We need the roof and upper sides of a drone's body, 100 a year. Millimetres: x from the centreline, y aft, z above ground.

The 126 wide hull's rim rises from y -134, z 325 to y 22, z 355. Its screws enter each side at y -109, z 323 and y -66, z 331, through a wall 2.1 to 2.3 thick. Foam squeezed to 0.6 lies on the rim and in the nose seam. The nose cover closes the front at y -134, with screws at x ±62, z 341 and 419; its roof is cut out round the lidar's seat, 35 from the lidar's axis. Behind, the battery's lid slopes from y 22, z 355 to y -38, z 456. Its bay is wet; the electronics ahead must stay dry. The two are parted on a plane that leans 13° aft, between side frames at x ±57 and above a bridge whose top is at y 3, z 279, with foam squeezed to 2 against all three. The battery's case stands 4 behind the parting wall, and the cooling duct's 6.4 drain tube passes through it at x 0, y 17, z 338.

A lidar, body 42, stands at y -113 with its base at z 454 and four screws 29 from its axis. Cooling air arrives each side through a 46.8 x 17.8 opening in the end of its duct, at x ±54, y -46, z 398, whose long sides fall 13° toward the tail. It must leave through a 46.6 x 17.6 x 3 filter without letting rain in. USB-C plugs, up to 6.5 x 12.35, enter each side at y -116, z 342; a 13 x 20 rubber cover on a tether shuts each socket. Each side also carries a 13 mm camera at x ±59, y -42, z 445, which looks out, aft and up, and a 7 mm beacon at y -111, z 416. The roof carries a 28 x 10 ranger at y -70 and a 12 mm power button at y -53.

No flight loads. Outdoors, -20 to 50 °C.

The shell needs hollow side panels, inward tabs and a cross wall in one piece. A mould for that would need many slides, so at 100 a year I print it in PA12 powder and paint it. The skin is 2 mm thick.

Each side swells into a panel that stands 7 mm proud and is hollow. Air enters it high up through a filter seat and leaves by five slots in the raked front edge. Rain that gets in falls to the foot and drains through a 2.5 mm hole.

Tabs reach down behind the hull's wall with bosses for 2.9 mm tapping screws, so the rim is held from inside. A 2 mm bulkhead parts the wet battery bay from the electronics. The roof is at z 451, so a 3 mm plinth brings the lidar to its height, and a groove in it holds an O-ring. The service throats are 7.2 x 13 mm, which clears the largest plug.

The part in CadQuery (millimetres):

```python
"""Upper shell."""

import math
import cadquery as cq

HALF, WALL, SEAM = 63, 2, 0.3
EDGE_R, NOSE_R, BROW_R, KNEE_R, TAIL_R = 12, 9, 4, 50, 24
TOP, KNEE_Y, BACK_SLOPE = 451, -64, 17
BELLY_Z, BELLY_SLOPE, TAIL = 234, 13, 170  # the belly at y = 0; TAIL is measured along it
NOSE_Y, NOSE_Z, NOSE_LEAN, NOSE_HALF, CHEEK_DEPTH = -165, 390, 3, 38, 30
NOSE_SEAM_Y = -134
HULL_SEAM = [(-200, 335), (-158, 335), (NOSE_SEAM_Y, 325), (98, 370), (220, 342)]
BATTERY_SEAM = [(22, 355.3), (-38, 456)]
DRAIN_BORE = 4
GASKET_T = 2 * SEAM
BULKHEAD, BULKHEAD_SEAL = (-8, -6), 2  # along the belly; foam on its edges, as squeezed, shuts the battery's bay off from the avionics
BLISTER_FOOT = [(-96, 436), (-68, 360), (-78, 342), (12, 360), (-29, 432)]
BLISTER_TOP = [(-89, 421), (-67, 361), (-64, 356), (-4, 369), (-30, 415)]
BLISTER, BLISTER_R, BLISTER_WALL, BLISTER_BACK, WEEP_D = 7, 3, 1.5, 1.2, 2.5  # it is a hollow rain trap that drains at its foot
EXHAUST_SLOTS, EXHAUST_PITCH, EXHAUST_W, EXHAUST_RIB, EXHAUST_FROM = 5, 10, 5, 1.2, 28
EYEBROW_FOOT = [(-138, 421), (-30, 414), (-46, 448), (-138, 448)]
EYEBROW_TOP = [(-133, 431), (-56, 427), (-60, 435), (-133, 438)]
EYEBROW, EYEBROW_ROOT = 3, 5
FILTER_T = 3
BUTTON_Y = -53
BUTTON_D = 12
BACK_GROOVES = (-44, -61)
LIDAR_Y = -113
LIDAR_BASE_R = 25
LIDAR_BODY_R = 21
LIDAR_LUG = 29
PLINTH_H, PLINTH_R, LIDAR_SEAL_BORE = 3, 34, 45  # an O-ring lies in the lidar's plinth
RANGER_Y = -70
CAMERA_D, CAMERA_L, CAMERA_BOSS_D = 13, 10, 20
BEACON_Y, BEACON_Z, PORT_Y, PORT_Z, PORT_W, PORT_H = -111, 416, -116, 344, 13, 20
PORT_RECESS = 1.2
THROAT_Y = -2
THROAT_WALL = 1.2
TETHER_Y = 7.3
TETHER_D = 1.8
THROAT = (7.2, 13)
NOSE_SCREW_X, NOSE_SCREW_Z = 62, (341, 419)
SHELL_SCREWS = [(-109, 323), (-66, 331)]
HULL_TILT, HULL_DRAFT, HULL_RIM = 8, 0.55, 1.5  # the hull's core draws up and aft
TAP_L = 9.5
TAP_PILOT = 2.3
BOSS_D = 8
GLUE_GAP = 0.1
DRAG_GROOVE_W = 2
BOARD_T = 1.6
BRIDGE_HALF = 57
BRIDGE_TOP = 45
STACK_MID = -82
POWER_H, DECK_GAP, DECK_T, SINK_GAP = 10, 40, 1.52, 40
POWER_L = 84
SINK_BASE = 3
SINK_FIN_H = 17
COOLER_H = 20
HOOD_WALL = 1.2
PLENUM_HALF = 54
PLENUM_H = 18
OUTFALL_L = 44
OUTFALL_H = 15
FILTER_LAP = 1.3
THICK_FITTED = 3.7
CASE_FROM = -2
GUIDE_PLAY = 0.3
SEAL_DEPTH = 1.15


def sin(angle):
    return math.sin(math.radians(angle))


def cos(angle):
    return math.cos(math.radians(angle))


def tan(angle):
    return math.tan(math.radians(angle))


def pos(x=0, y=0, z=0):
    return cq.Location((x, y, z))


def rot_x(angle):
    return cq.Location((0, 0, 0), (1, 0, 0), angle)


def rot_z(angle):
    return cq.Location((0, 0, 0), (0, 0, 1), angle)


BELLY = pos(0, 0, BELLY_Z) * rot_x(-BELLY_SLOPE)
NOSE = pos(0, NOSE_Y, NOSE_Z) * rot_x(-NOSE_LEAN)
STACK = BELLY * pos(0, STACK_MID, 0)
SIDES = (1, -1)
DECK_Z = WALL + POWER_H + BOARD_T + DECK_GAP
SINK_Z = DECK_Z + DECK_T + SINK_GAP
COOLER_Z = SINK_Z + SINK_BASE + SINK_FIN_H
HOOD_FOOT, HOOD_ROOF = SINK_Z + SINK_BASE + THICK_FITTED, COOLER_Z + COOLER_H + THICK_FITTED
PLENUM_Z = HOOD_ROOF + HOOD_WALL + PLENUM_H / 2
FILTER_SEAT = [size + 2 * (FILTER_LAP + GLUE_GAP) for size in (OUTFALL_L, OUTFALL_H)]


def at(frame, x=0, y=0, z=0):
    return (frame * pos(x, y, z)).toTuple()[0]


def facing(point, normal):
    return cq.Location(cq.Plane(point, None, normal))


def belly_z(y):
    return BELLY_Z - y * tan(BELLY_SLOPE)


def on_belly(points):
    """Points given along and above the belly, as y and z."""
    return [at(BELLY, 0, y, z)[1:] for y, z in points]


def hull_wall(y, z):
    """The hull's side wall grows thicker toward the belly, by the draft of its core."""
    peak = HULL_SEAM[3]
    return HULL_RIM + ((peak[0] - y) * sin(HULL_TILT) + (peak[1] - z) * cos(HULL_TILT)) * tan(HULL_DRAFT)


def side_frame(side, y, z):
    """On the side wall, z outward, y up."""
    return pos(side * HALF, y, z) * rot_z(side * 90) * rot_x(90)


def back_frame(y):
    """On the sloping back, z outward."""
    return pos(0, y, TOP - (y - KNEE_Y) * tan(BACK_SLOPE)) * rot_x(-BACK_SLOPE)


HUMP_CAMERAS = [facing((side * 59, -42, 445), (side * 0.75, 0.45, 0.5)) for side in SIDES]
PORTS = [side_frame(side, PORT_Y, PORT_Z) for side in SIDES]
LIDAR = pos(0, LIDAR_Y, TOP + PLINTH_H)
LIDAR_LUGS = [LIDAR * rot_z(45 + 90 * k) * pos(LIDAR_LUG, 0, 0) for k in range(4)]
OUTFALLS = [STACK * pos(side * (PLENUM_HALF + GLUE_GAP), 0, PLENUM_Z) * rot_z(side * 90) * rot_x(90) for side in SIDES]  # where the duct meets the shell, z outward
HOOD_DRAIN = pos(0, POWER_L / 2, HOOD_FOOT + HOOD_WALL + DRAIN_BORE / 2) * rot_x(-90)  # in the avionics' coordinates, z aft
NOSE_SCREWS = [pos(side * NOSE_SCREW_X, NOSE_SEAM_Y, z) * rot_x(90) for z in NOSE_SCREW_Z for side in SIDES]


def turned(points):
    """A solid of revolution from (radius, place along the axis) points."""
    return cq.Workplane("XZ").polyline(points).close().revolve(360, (0, 0, 0), (0, 1, 0)).val()


def across(points, grow=0, half=2 * HALF):
    """A side-view polygon drawn right through the body."""
    profile = cq.Workplane("YZ", origin=(-half, 0, 0)).polyline(points).close()
    if grow:
        profile = profile.offset2D(grow, "intersection")
    return profile.extrude(2 * half).val()


def block(xs, ys, zs):
    return cq.Solid.makeBox(xs[1] - xs[0], ys[1] - ys[0], zs[1] - zs[0], cq.Vector(xs[0], ys[0], zs[0]))


def peg(frame, d, start, end):
    """A cylinder along a frame's z."""
    return cq.Solid.makeCylinder(d / 2, end - start).moved(frame * pos(0, 0, start))


def slab(width, length, height, radius=2):
    return cq.Workplane("XY").box(width, length, height, centered=(True, True, False)).edges("|Z").fillet(radius).val()


def skin(inset=0):
    """The wedge of the body, or the room inside it."""
    heel, rise = on_belly([(TAIL, 0), (TAIL, 100)])
    lean = (rise[0] - heel[0]) / (rise[1] - heel[1])
    crown_z = (TOP - (heel[0] - lean * heel[1] - KNEE_Y) * tan(BACK_SLOPE)) / (1 + lean * tan(BACK_SLOPE))
    crown = (heel[0] + lean * (crown_z - heel[1]), crown_z)
    ahead, half = NOSE_Y - 40, HALF - inset
    body = cq.Workplane(obj=across([(ahead, belly_z(ahead)), heel, crown, (KNEE_Y, TOP), (ahead, TOP)], -inset, half))
    for corner, radius in ((heel, EDGE_R + 2), (crown, TAIL_R), ((KNEE_Y, TOP), KNEE_R)):
        body = body.edges(cq.selectors.NearestToPointSelector((0, *corner))).fillet(radius - inset)
    body = (
        body.edges()
        .filter(lambda e: abs(e.Center().x) > half - 0.1 and e.Center().y > ahead + 10)
        .fillet(EDGE_R - inset)
    )

    wide = HALF + 10
    deep = CHEEK_DEPTH * (wide - NOSE_HALF) / (HALF - NOSE_HALF)
    plan = (
        cq.Workplane(cq.Plane(NOSE * pos(0, 0, -300)))
        .polyline([(-NOSE_HALF, 0), (NOSE_HALF, 0), (wide, deep), (wide, 420), (-wide, 420), (-wide, deep)])
        .close()
    )
    if inset:
        plan = plan.offset2D(-inset, "intersection")
    plan = plan.extrude(600)
    for side in SIDES:
        plan = plan.edges(cq.selectors.NearestToPointSelector(at(NOSE, side * NOSE_HALF))).fillet(NOSE_R - inset)
    body = body.intersect(plan)

    front = [f for f in body.faces().vals() if f.normalAt().y < -0.5]
    rim = [e for f in front for e in f.Edges()]
    return body.newObject([e for e in rim if sum(e.isSame(other) for other in rim) == 1]).fillet(BROW_R - inset)


def below_seam(grow):
    return across([*HULL_SEAM, (HULL_SEAM[-1][0], 100), (HULL_SEAM[0][0], 100)], grow)


def ahead_of_battery():
    return across([*HULL_SEAM[:3], *BATTERY_SEAM, (BATTERY_SEAM[1][0], 500), (HULL_SEAM[0][0], 500)])


def battery_back():
    return across([BATTERY_SEAM[0], *HULL_SEAM[3:], (HULL_SEAM[-1][0], 500), (BATTERY_SEAM[1][0], 500), BATTERY_SEAM[1]])


def nose_zone():
    """All ahead of the nose seam, but for the seat of the lidar."""
    return block((-100, 100), (-250, NOSE_SEAM_Y), (300, 500)).cut(peg(LIDAR, 2 * (PLINTH_R + 0.5), -14, 50))


def camera_boss(frame, depth, flare):
    r = CAMERA_BOSS_D / 2
    return turned([(0, -depth), (r + flare, -depth), (r - 1, -1), (r - 2, 0), (0, 0)]).moved(frame)


def camera_seat(frame, depth):
    return [peg(frame, CAMERA_D + 2 * GLUE_GAP, -CAMERA_L, 6), peg(frame, CAMERA_D - 5, -depth, 0)]


def screw_tab(frame, start, end):
    """A tab behind the hull's side wall, with the boss for a screw; it reaches from start to end along the frame's y."""
    wall = hull_wall(*at(frame, 0, start)[1:])
    tab = (
        cq.Workplane(obj=slab(BOSS_D + 4, end - start, WALL, 3).moved(pos(0, (start + end) / 2, -wall - WALL)))
        .union(block((1 - BOSS_D / 2, BOSS_D / 2 - 1), (end - 3, end), (-1 - WALL, -1)))
        .union(peg(pos(), BOSS_D - 1, -TAP_L, -wall))
        .cut(peg(pos(), TAP_PILOT, -TAP_L - 1, 0))
    )
    return tab.val().moved(frame)


def raised_panel(side, foot, top, start, end):
    """It swells from one side-view polygon at x = start to another at x = end, with a round shoulder."""
    sections = []
    for share, rise in ((0, 0), (0.5, 0.7), (1, 1)):
        x = side * (start + (end - start) * rise)
        section = cq.Wire.makePolygon(
            [cq.Vector(x, ya + (yb - ya) * share, za + (zb - za) * share) for (ya, za), (yb, zb) in zip(foot, top)],
            close=True,
        )
        sections.append(section.fillet2D(BLISTER_R, section.Vertices()))
    return cq.Solid.makeLoft(sections)


def blister(side):
    """The raised panel behind the exhaust slots."""
    return raised_panel(side, BLISTER_FOOT, BLISTER_TOP, HALF - 1.5, HALF + BLISTER)


def eyebrow(side):
    """The ridge from the brow's camera to the hump."""
    return raised_panel(side, EYEBROW_FOOT, EYEBROW_TOP, HALF - EYEBROW_ROOT, HALF + EYEBROW)


def rain_trap(side):
    """The room inside a blister."""
    sections = []
    for points, x in ((BLISTER_FOOT, HALF - 1.5), (BLISTER_TOP, HALF + BLISTER)):
        section = cq.Wire.makePolygon([cq.Vector(side * (x - BLISTER_WALL), y, z) for y, z in points], close=True)
        sections.append(section.offset2D(-WALL, "intersection")[0])
    room = cq.Solid.makeLoft(sections, True)
    return room.cut(block((WALL - BLISTER_BACK - HALF, HALF - WALL + BLISTER_BACK), (NOSE_Y, TAIL), (0, TOP)))


def head():
    """Everything above the hull and ahead of the battery, before it is parted at the nose seam."""
    body = skin()
    for side in SIDES:
        body = body.union(blister(side))
    for side in SIDES:
        body = body.union(eyebrow(side))
    for side in SIDES:
        body = body.union(peg(side_frame(side, BEACON_Y, BEACON_Z), 13, -1, 1.2))
    body = body.intersect(ahead_of_battery().cut(below_seam(GASKET_T)))
    body = body.cut(
        skin(WALL).intersect(
            across([(-200, 300), (BATTERY_SEAM[0][0] - 2.4, 300), *((y - 2.4, z) for y, z in BATTERY_SEAM), (-200, 470)])
        )
    )
    for frame in HUMP_CAMERAS:
        body = body.union(camera_boss(frame, 16, 5))
    for frame in NOSE_SCREWS:
        body = body.union(peg(frame, BOSS_D, -TAP_L, 3))
    for frame in HUMP_CAMERAS:
        for seat in camera_seat(frame, 22):
            body = body.cut(seat)
    return body


def exhaust_frame(side):
    """At the top of the blister's raked front edge."""
    (y0, z0), (y1, z1) = BLISTER_FOOT[:2]
    return pos(side * (HALF + BLISTER - BLISTER_WALL - EXHAUST_W / 2 - 0.2), y0, z0) * rot_x(math.degrees(math.atan2(y1 - y0, z0 - z1)))


def lidar_plinth():
    """It flares into the roof."""
    plinth = (
        cq.Workplane("XZ")
        .moveTo(LIDAR_BASE_R + 2, 0)
        .radiusArc((PLINTH_R, -PLINTH_H), -12)
        .lineTo(PLINTH_R, -PLINTH_H - 1)
        .lineTo(0, -PLINTH_H - 1)
        .lineTo(0, 0)
        .close()
        .revolve(360, (0, 0, 0), (0, 1, 0))
    )
    return plinth.val().moved(LIDAR)


BULKHEAD_HALF, BULKHEAD_FOOT = BRIDGE_HALF - BULKHEAD_SEAL, BRIDGE_TOP + BULKHEAD_SEAL


def tube(outside, bore, length):
    return turned([(bore / 2, 0), (outside / 2, 0), (outside / 2, length), (bore / 2, length)])


part = head().cut(nose_zone())
for y, z in SHELL_SCREWS:
    for side in SIDES:
        part = part.union(screw_tab(side_frame(side, y, z), -6, 18))

# bulkhead of the battery bay, with its guides
part = part.union(block((-BULKHEAD_HALF, BULKHEAD_HALF), BULKHEAD, (BULKHEAD_FOOT, 125)).moved(BELLY).cut(battery_back()))
guide = across([(-5, 50), (-GUIDE_PLAY, 50), (-GUIDE_PLAY, 112), (-4, 121), (-5, 121)], half=1.25)
for side in SIDES:
    part = part.union(guide.moved(BELLY * pos(side * 40, CASE_FROM, 0)))

part = part.cut(peg(STACK * HOOD_DRAIN, DRAIN_BORE + 2 * (HOOD_WALL + GLUE_GAP), 0, 40))
part = part.cut(peg(back_frame(BUTTON_Y), BUTTON_D + 2 * GLUE_GAP, -4, 1))
groove_floor = skin(0.5).val()
for y in BACK_GROOVES:
    part = part.cut(block((-42, 42), (y - 0.4, y + 0.4), (TOP - 20, TOP)).cut(groove_floor))

for frame in PORTS:  # a ledge for the cover, a throat for its plug and the socket, and a hole for its tether
    part = (
        part.union(slab(PORT_W + 4, PORT_H + 4, 4, 3).moved(frame * pos(0, 0, -5)))
        .union(slab(THROAT[0] + 2 * THROAT_WALL, THROAT[1] + 2 * THROAT_WALL, 6, 3).moved(frame * pos(0, THROAT_Y, -10)))
        .cut(slab(PORT_W + 0.4, PORT_H + 0.4, 4, 2.2).moved(frame * pos(0, 0, -PORT_RECESS)))
        .cut(slab(*THROAT, 11).moved(frame * pos(0, THROAT_Y, -11)))
        .cut(peg(frame * pos(0, TETHER_Y, 0), TETHER_D + 0.4, -6, 0))
        .cut(block((-3, 3), (-PORT_H / 2 - 2, 0), (-PORT_RECESS, 1)).moved(frame))
    )

part = part.union(lidar_plinth())
for frame in LIDAR_LUGS:
    part = part.union(peg(frame, BOSS_D - 1, -9, 0))
part = part.cut(peg(LIDAR, 2 * LIDAR_BODY_R + 0.4, -20, 5))
part = part.cut(tube(LIDAR_SEAL_BORE + 2 * DRAG_GROOVE_W, LIDAR_SEAL_BORE, 2).moved(LIDAR * pos(0, 0, -SEAL_DEPTH)))
for frame in LIDAR_LUGS:
    part = part.cut(peg(frame, TAP_PILOT, -7, 1))
for frame in NOSE_SCREWS:
    part = part.cut(peg(frame, TAP_PILOT, 1 - TAP_L, 1))
part = part.cut(slab(28.2, 10.2, 8, 3.1).moved(pos(0, RANGER_Y, TOP + 2 - 8)))

for side, outfall in zip(SIDES, OUTFALLS):  # the air leaves the duct through a filter, high up in the rain trap, and the trap through the slots
    part = (
        part.cut(peg(side_frame(side, BEACON_Y, BEACON_Z), 7.2, -4, 4))
        .union(slab(*(size + 2 * HOOD_WALL for size in FILTER_SEAT), HALF - WALL - PLENUM_HALF + 0.5).moved(outfall))
        .cut(rain_trap(side))
        .cut(slab(*FILTER_SEAT, FILTER_T, 1).moved(outfall))
        .cut(slab(OUTFALL_L, OUTFALL_H, HALF - PLENUM_HALF + 1).moved(outfall))
    )
    slot = cq.Workplane("XY").box(EXHAUST_W, 12, EXHAUST_PITCH - EXHAUST_RIB).val()
    for k in range(EXHAUST_SLOTS):
        part = part.cut(slot.moved(exhaust_frame(side) * pos(0, 1, -EXHAUST_FROM - k * EXHAUST_PITCH)))
    weep = facing((side * (HALF + WEEP_D / 2 - 0.5), BLISTER_FOOT[2][0] + 6, BLISTER_FOOT[2][1]), (0, 0.4, 1))
    part = part.cut(peg(weep, WEEP_D, 1, 12))

result = part
```
